The lower plate carries a gauge's movement and holds its shafts in line. Coordinates are in mm from the pointer axis.

It lies on a brass shelf reaching from y = -27 to 18 and x = -10.6 to 10.6, with M3 tapped holes at (-5, -21.5) and (-5, 9.5). A step rises at y = -27 with a 1 mm root radius. Steel pivots, 1.96 mm in diameter and 1.3 mm long, run at (0, 0) and (15.27, -15.27); they must not touch the shelf. Three 6 mm posts stand at (16.11, -1.30), (1.30, -16.11) and (0, 21). Each has a 4 mm foot, riveted over from below; the shelf has a recess for the rivet of the second one.

When the gauge is over-pressured, the second pivot sees up to 12 N and the first two posts up to 5 N sideways. Salt air, vibration. Quantity: 10,000 a year.

Two pivots and three posts must keep their places, so one flat plate carries them all. It is stamped from 1.5 mm C260 brass, which runs well against steel. That is 0.2 mm more than the pivots' length, so they stay off the shelf. At 12 N the bearing pressure is 12 / (1.96 x 1.3) = 5 MPa.

The pivot holes are reamed to 2.0 mm for 0.04 mm of play. The screw holes are 3.4 mm. The three foot holes are 4 mm, countersunk to 4.8 mm underneath, so the riveted brass locks into the plate.

The outline is a five-sided shape, 31 x 51 mm, drawn round the holes. It leaves at least 1.9 mm of metal beside each one, more than the sheet's thickness, so they punch cleanly. Its lower edge at y = -25.5 clears the step's root radius. Corners are rounded to 4 mm.

CAD program (FreeCAD, mm):

```python
"""Lower plate."""

import FreeCAD as App
import Part
from FreeCAD import Vector
from math import asin, cos, degrees, radians, sin


def polar(r, angle):
    return Vector(r * cos(radians(angle)), r * sin(radians(angle)), 0)


M3_CLEAR = 3.4
LOW, HIGH, SWEEP = -1, 24, 270
PER_UNIT = SWEEP / (HIGH - LOW)
DIAL_SCREWS = [(0, 21), (0, -39)]
MODULE = 0.3
PINION_TEETH, WHEEL_TEETH, SECTOR_TEETH = 12, 132, 16
RATIO = WHEEL_TEETH / PINION_TEETH
ARBOR_ANGLE, FAN = -45, 180 * SECTOR_TEETH / WHEEL_TEETH
ARBOR = polar(MODULE * (PINION_TEETH + WHEEL_TEETH) / 2, ARBOR_ANGLE)
OVERRUN = 2  # kgf/cm2 of free travel beyond each end of the scale
SWING = (SWEEP / 2 + OVERRUN * PER_UNIT) / RATIO  # each way from mid scale to the stops
PLATE_T, PLATE_R = 1.5, 4
LOWER_OUTLINE = [(-10, -25.5), (17, -25.5), (21, 2), (3, 25.5), (-10, 25.5)]
MOVEMENT_SCREWS = [(-5, -21.5), (-5, 9.5)]
PILLAR_D = 6
PILLAR_REACH = 14
STOP_ANGLE = FAN + SWING + degrees(asin(PILLAR_D / 2 / PILLAR_REACH))
PILLARS = [ARBOR + polar(PILLAR_REACH, ARBOR_ANGLE + 180 + side * STOP_ANGLE) for side in (-1, 1)]  # they stop the sector
TENON_D = 4
FLARE = 0.4
PIVOT_D = 2


def plate(outline, holes):
    points = [Vector(x, y, 0) for x, y in outline]
    face = Part.Face(Part.makePolygon(points + points[:1]))
    part = face.extrude(Vector(0, 0, PLATE_T))
    corners = [e for e in part.Edges if abs(e.CenterOfMass.z - PLATE_T / 2) < 1e-6]
    part = part.makeFillet(PLATE_R, corners)
    for d, places in holes:
        for p in places:
            part = part.cut(Part.makeCylinder(d / 2, PLATE_T, Vector(*p)))
    return part


lower = plate(LOWER_OUTLINE, [(PIVOT_D, [(0, 0), ARBOR]), (M3_CLEAR, MOVEMENT_SCREWS)])
for p in (*PILLARS, Vector(*DIAL_SCREWS[0])):
    sink_r = TENON_D / 2 + FLARE
    lower = lower.cut(Part.makeCylinder(TENON_D / 2, PLATE_T, p))
    lower = lower.cut(Part.makeCone(sink_r, 0, sink_r, p))

result = lower
Part.show(result)
```
